- Links the open ends of two neighbouring tubes in a refrigerator's heat exchangers, so that refrigerant turns back into the next pass. Two go on the evaporator and three on the condenser.
- The tubes are parallel and 32 mm apart between centres, with their ends level. They are copper, with a 6.44 mm bore.
- The joints are brazed by torch, and the lap in each tube is 10 mm.
- Tightest place: on the condenser, the side of a filter drier stands 30.5 mm beyond the tube ends.
- Pressure is 10 bar at worst, in the condenser. The evaporator's bends also frost and drip.
- 15,000 a year, one pattern for both places.

The worst of the five places sets the limits: 10 bar inside, and only 30.5 mm before the drier. I bend the piece from soft copper tube, the same metal as the tubes it joins, so one brazing method serves every joint.

It plugs into the tubes, so they need no flaring. At 6.35 mm outside, in a 6.44 mm bore, it has 0.045 mm all round, narrow enough for the braze to be drawn in.

Each leg is 16 mm long: 10 mm in the lap and 6 mm of straight tube outside it. The straight part keeps the curve out of the socket and gives the torch some room. The half turn has a 16 mm radius, set by the tubes' spacing, which is 2.5 diameters and bends easily.

Beyond the tube ends it reaches 6 + 16 + 3.2 = 25.2 mm, which leaves 5.3 mm to the drier. With a 0.7 mm wall, 10 bar makes 1 × 2.48 / 0.7 = 3.5 MPa.

The model, in CadQuery:

```python
"""Return bend."""

import cadquery as cq

LINE_D = 6.35
LINE_WALL = 0.7
TUBE_PITCH = 32
SOCKET = 10


def path_u(leg):
    """Two legs that end at x = 0, and a half turn at -x."""
    return (
        cq.Workplane("XZ")
        .moveTo(0, TUBE_PITCH / 2)
        .lineTo(-leg, TUBE_PITCH / 2)
        .threePointArc((-leg - TUBE_PITCH / 2, 0), (-leg, -TUBE_PITCH / 2))
        .lineTo(0, -TUBE_PITCH / 2)
    )


LINE_BORE = LINE_D - 2 * LINE_WALL
RETURN_LEG = SOCKET + 6

result = (
    cq.Workplane("YZ", origin=(0, 0, TUBE_PITCH / 2))
    .circle(LINE_D / 2)
    .circle(LINE_BORE / 2)
    .sweep(path_u(RETURN_LEG))
)
```
